- Sits at each end of a servo motor's rotor core and offers metal that can be drilled away to balance the rotor.
- Needed: 6,000 a year.
- Steel shaft seat: 24.06 mm across. The ring must stay tight up to 80 K above room temperature, at 4,500 rpm.
- Core, measured from the shaft's axis: ten flats at a radius of 21.7 mm, each with a magnet 3 mm thick and as long as the core. The magnets are laid on after the rings are in place and should find their position lengthwise between them.
- The rotor enters through a 51 mm bore.
- In front, a 31 mm shoulder on the shaft lies 3 mm from the core. Behind the core, 5 mm of the seat is free.

The ring touches the magnets' ends, where steel would lead flux from pole to pole. Aluminium does not, and it drills easily. 6061-T6 tube, turned and parted off, leaves little to cut.

The outside is 45 mm. Inside the chamfer, at the core's face, its radius of 22.2 mm stands up to 0.5 mm above the magnets' flats. That gives each magnet an end stop and stays well inside the 51 mm bore.

The bore is 23.99 mm, a press of 0.07 mm on the seat. Aluminium outgrows steel by 11e-6 x 24 x 80 = 0.02 mm when hot, so 0.05 mm remains. The fit strains the bore by 0.07/24, or about 200 MPa, under the alloy's yield of some 275.

The ring is 3 mm thick, which fills the space at the shaft's shoulder. One 5 mm hole at a radius of 18.5 mm, drilled until its point meets the core, removes 0.11 g, a correction of 2.0 g·mm. There the drill passes the 31 mm shoulder with 0.5 mm to spare. The edges have 0.3 mm chamfers to lead the ring on to its seat.

CAD program (build123d, mm):

```python
"""Balancing ring."""

from build123d import *

LEAD_IN = 0.5
CORE_D = 24
CORE_PRESS = 0.06
BALANCE_PRESS = 0.07
BALANCE_D, BALANCE_T = 45, 3
BALANCE_BORE = CORE_D + CORE_PRESS - BALANCE_PRESS
BASE = (Align.CENTER, Align.CENTER, Align.MIN)


def make_ring(outside, bore, height):
    with BuildPart() as ring:
        Cylinder(outside / 2, height, align=BASE)
        Hole(bore / 2)
    return ring.part


with BuildPart() as ring:
    add(make_ring(BALANCE_D, BALANCE_BORE, BALANCE_T))
    chamfer(ring.edges().filter_by(GeomType.CIRCLE), LEAD_IN - 0.2)

result = ring.part
```
